A winding drum slides 76 mm along three ground steel bars while these bars turn it. Each bar needs a bearing in the drum.

Distances from the front wall's front face, forwards positive:

- Bar: 29.9 mm, polished stainless steel.
- Seats: 40 mm holes, drilled in line through the front wall (0 to −15 mm) and the rear wall (−30 to −42 mm).
- Cover plate: its rear face is at +10 mm, with a 34 mm hole round the bar. It is fitted last.
- Load: up to 14 kN across the bar. The sliding is slow, 20 mm for each turn of the drum.
- Sea water and silt are the only lubricant. No greasing.
- 18 a year.

Acetal runs on polished steel in water without grease and hardly swells, so the bush is turned from acetal bar.

It is one piece, 70 mm long, that passes through both walls. The walls back it over 15 + 12 = 27 mm, and 14 kN on 30 × 27 mm gives 17 MPa, which acetal bears at this slow slide. Two short bushes would need two ways of holding them.

The bore is 30.4 mm. Half a millimetre of play allows for swelling, silt and small errors between the three bars. The outside is 39.9 mm, so the bush pushes in by hand.

A flange, 50 mm across and 10 mm thick, fills the space between front wall and cover plate. It is wider than both holes, so the bush can't travel with the bar, and it needs no screws of its own.

The model, in CadQuery:

```python
"""Guide bush. Its axis is z, forwards positive; the front wall's front face is at z = 122."""

import cadquery as cq

RING_T = 10
RIM_TO = 107
FRONT_WEB_T = 15
YELLOW_AT = RIM_TO + FRONT_WEB_T
BAR_D, GUIDE_D, GUIDE_FLANGE, GUIDE_L = 30, 40, 50, 70  # the bushes' seats are drilled through both webs at once, in the welded drum

r, bore, top = GUIDE_D / 2 - 0.05, BAR_D / 2 + 0.2, YELLOW_AT + RING_T
bush = (
    cq.Workplane("XY", origin=(0, 0, top - GUIDE_L))
    .circle(r)
    .extrude(GUIDE_L - RING_T)
    .faces("<Z")
    .edges()
    .chamfer(1)
    # its flange is shut in behind the cover plate
    .faces(">Z")
    .workplane()
    .circle(GUIDE_FLANGE / 2)
    .extrude(RING_T)
    .faces(">Z")
    .edges()
    .chamfer(0.5)
    .faces(">Z")
    .workplane()
    .hole(2 * bore)
    .edges(cq.selectors.RadiusNthSelector(0))
    .chamfer(0.5)
)

result = bush
```
